After the coils are drawn into a stator slot, something has to shut the slot so that no wire can reach the turning rotor.

- Slot mouth: 2 mm wide, from the bore at radius 26 mm to radius 27 mm, where the slot opens out with square shoulders.
- Film already lines the slot's sides. The clear width between its faces is 3.7 mm at radius 27 mm and 4.9 mm at radius 31.5 mm.
- Core length 50 mm; the lining stands 3 mm out at each end.
- Rotor surface at radius 25.7 mm.
- 220 V between wire and core; varnished in place.
- Slides in from one end, beside tightly packed wire.
- 24 a motor, 6,000 motors a year.

A flat strip would leave a seam at each edge, where a wire could touch the steel. This piece is therefore a U of 0.2 mm polyester film, cut on a steel-rule die and formed hot. Its legs lie against the inner faces of the lining and lap them by 3 mm, so the wire sees no open joint.

The crown has an outer radius of 2.06 mm about radius 28.8 mm. It bears on the two corners of the 2 mm mouth and dips only 0.26 mm into it, which leaves 1 mm to the rotor.

The legs end at radius 31.5 mm, so most of the slot's depth stays free for copper. At 56 mm long, the wedge ends flush with the lining beyond both faces of the core.

The model, in FreeCAD:

```python
"""Slot wedge. A U of film that shuts a slot's mouth; its legs lap the liner's by 3."""

from math import copysign, cos, pi, sin, tan

import FreeCAD as App
import Part
from FreeCAD import Vector

CORE_L = 50
SLOTS = 24
TOOTH_W = 3
SLOT_IN = 27
SLOT_OUT = 35.5
FILM_T, CUFF, WEDGE_CENTRE, WEDGE_END = 0.2, 3, 28.8, 31.5
SLOT_HALF = pi / SLOTS


def slot_radius(centre):
    return centre * sin(SLOT_HALF) - TOOTH_W / 2


def slot_section(inset=0.0, start=SLOT_IN, centre=SLOT_OUT):
    """A slot along X between teeth of even width: square at start, round about centre."""
    r = slot_radius(centre) - inset
    neck = Vector(start, r / cos(SLOT_HALF) - (centre - start) * tan(SLOT_HALF), 0)
    flank = Vector(centre - r * sin(SLOT_HALF), r * cos(SLOT_HALF), 0)
    neck_low = Vector(neck.x, -neck.y, 0)
    flank_low = Vector(flank.x, -flank.y, 0)
    sides = Part.makePolygon([flank, neck, neck_low, flank_low])
    arc = Part.Arc(flank_low, Vector(centre + copysign(r, centre - start), 0, 0), flank)
    return Part.Face(Part.Wire(sides.Edges + [arc.toShape()]))


length = Vector(0, 0, CORE_L + 2 * CUFF)
outer = slot_section(FILM_T, WEDGE_END, WEDGE_CENTRE).extrude(length)
inner = slot_section(2 * FILM_T, WEDGE_END, WEDGE_CENTRE).extrude(length)
wedge = outer.cut(inner).translated(Vector(0, 0, -CUFF))

result = wedge
Part.show(result)
```
